- A threaded tube in the nose of an actuator sets the bearings' end play to 0.03 mm. This part keeps the tube from turning afterwards, through shipping and use.
- Distances run forward from the actuator's mounting face.
- The tube has an M17 x 0.75 thread that ends at 5.3 mm. A 20.6 mm collar on it begins at 6.5 mm.
- The front cap's pilot, 21.98 mm across, ends in a flat face at 2.0 mm. The tube screws into it through a mouth of 17.3 mm.
- Once fitted, everything here must pass through a 22 mm panel hole.
- It is tightened with a spanner while the tube is held still.
- 10,000 a year; indoor use.

A ring jammed against the pilot's flat face loads the tube's thread and locks it at any angle, so the 0.03 mm setting is kept.

It is 3.3 mm thick and fills the thread from 2.0 to 5.3 mm, 4.4 turns, which leaves 1.2 mm to the tube's collar. The outside is 21.5 mm, for 0.25 mm of clearance all round in the panel hole.

A hexagon inside that circle would leave only 0.8 mm over the thread at its flats, so three notches 2.6 mm wide and 1.2 deep take a hook or pin spanner. About 1 mm of wall remains under them. Both ends of the thread are countersunk to 17.3 mm so that it starts easily.

The ring is turned and threaded in 6061, notched, parted off and anodised black, with the thread masked to keep its fit.

The part in CadQuery (millimetres):

```python
"""Lock ring. Jams against the pilot once the tube has set the end play.

z = 0 is the face on the pilot, 2.0 mm forward of the mounting face; Z points forward.
"""

import cadquery as cq

LEAD_IN, EDGE = 0.3, 0.2
ROOT_D = 17
MOUTH_D = ROOT_D + LEAD_IN  # the countersink at both ends of the thread
RING_D, RING_T, NOTCH_W, NOTCH_DEPTH = 21.5, 3.3, 2.6, 1.2
NOTCHES = 3


def washer(outer_d, bore_d, thickness):
    return cq.Workplane("XY").circle(outer_d / 2).circle(bore_d / 2).extrude(thickness)


ring = (
    washer(RING_D, ROOT_D, RING_T)
    .edges("%CIRCLE").edges(cq.selectors.RadiusNthSelector(0)).chamfer((MOUTH_D - ROOT_D) / 2)
    .edges("%CIRCLE").edges(cq.selectors.RadiusNthSelector(-1)).chamfer(EDGE)
)

notches = (
    cq.Workplane("XY")
    .polarArray(RING_D / 2 - NOTCH_DEPTH, 0, 360, NOTCHES)
    .rect(2 * NOTCH_DEPTH, NOTCH_W, centered=(False, True))
    .extrude(RING_T)
)

result = ring.cut(notches)
```
